- Joins sixteen magnets to the shaft of a servo motor and closes their magnetic circuit.
- Datum: rear end of the magnets, z = 0.
- Shaft: seat of 22 mm plus 0.035 to 0.048, from z = 0 to 26, where a 26 mm collar begins.
- Magnets: two rows of eight, each 13 mm long, 25.5 mm inner radius, 3 mm thick at the crown and 1 mm at the edges. They are bonded on and need an axial stop.
- Torque 7.16 N m either way, up to 5,000 rpm.
- The finished rotor is balanced by adding putty at both ends.
- Fixed parts lie at z = -0.86 and z = 28.1.

The magnets turn with the core, so its flux hardly changes and it needn't be laminated. Solid S355, turned from thick tube, is cheaper. Outside and bore are cut in one chucking, which keeps the magnets concentric with the shaft.

An H7 bore gives at least 0.014 mm of interference, or about 54 MPa. Over 23.9 mm of contact and at a friction of 0.1 that holds some 99 N m before roughness losses, far above 7.16 N m, so there is no keyway to upset the balance.

The outside is 51 mm. A collar of 53 mm at the front stops the magnets; it is 1 mm high, level with their thin edges. Each end has a recess 46 mm across and 1.5 mm deep, whose rim keeps the putty from flying out. The front recess also lets the shaft's collar reach the bore.

The model, in FreeCAD:

```python
"""Rotor core."""

import FreeCAD as App
import Part
from FreeCAD import Vector

LEAD_IN = 0.5
CORE_BORE = 22
SHEETS, SHEET_T = 52, 0.5  # the stator's sheets, whose stack is as long as both rows of magnets; the core itself is solid
CORE_D = 51
CORE_COLLAR_D = 53
CORE_COLLAR_L = 1.5
BALANCE_D, BALANCE_L = 46, 1.5  # a recess in each end, whose rim holds the balancing putty
STACK = SHEETS * SHEET_T


def half_section(*corners):
    """A face through corners (radius, z), to be revolved about z."""
    points = [Vector(r, 0, z) for r, z in corners]
    return Part.Face(Part.makePolygon(points + points[:1]))


CORE_L = STACK + CORE_COLLAR_L
CORE_OUTSIDE = [(CORE_D / 2 - LEAD_IN, 0), (CORE_D / 2, LEAD_IN), (CORE_D / 2, STACK), (CORE_COLLAR_D / 2, STACK), (CORE_COLLAR_D / 2, CORE_L)]
CORE_INSIDE = [(BALANCE_D / 2, CORE_L), (BALANCE_D / 2, STACK), (CORE_BORE / 2 + 0.6, STACK), (CORE_BORE / 2, STACK - 0.6), (CORE_BORE / 2, BALANCE_L), (BALANCE_D / 2, BALANCE_L), (BALANCE_D / 2, 0)]

core = half_section(*CORE_OUTSIDE, *CORE_INSIDE).revolve(Vector(0, 0, 0), Vector(0, 0, 1), 360)

result = core
Part.show(result)
```
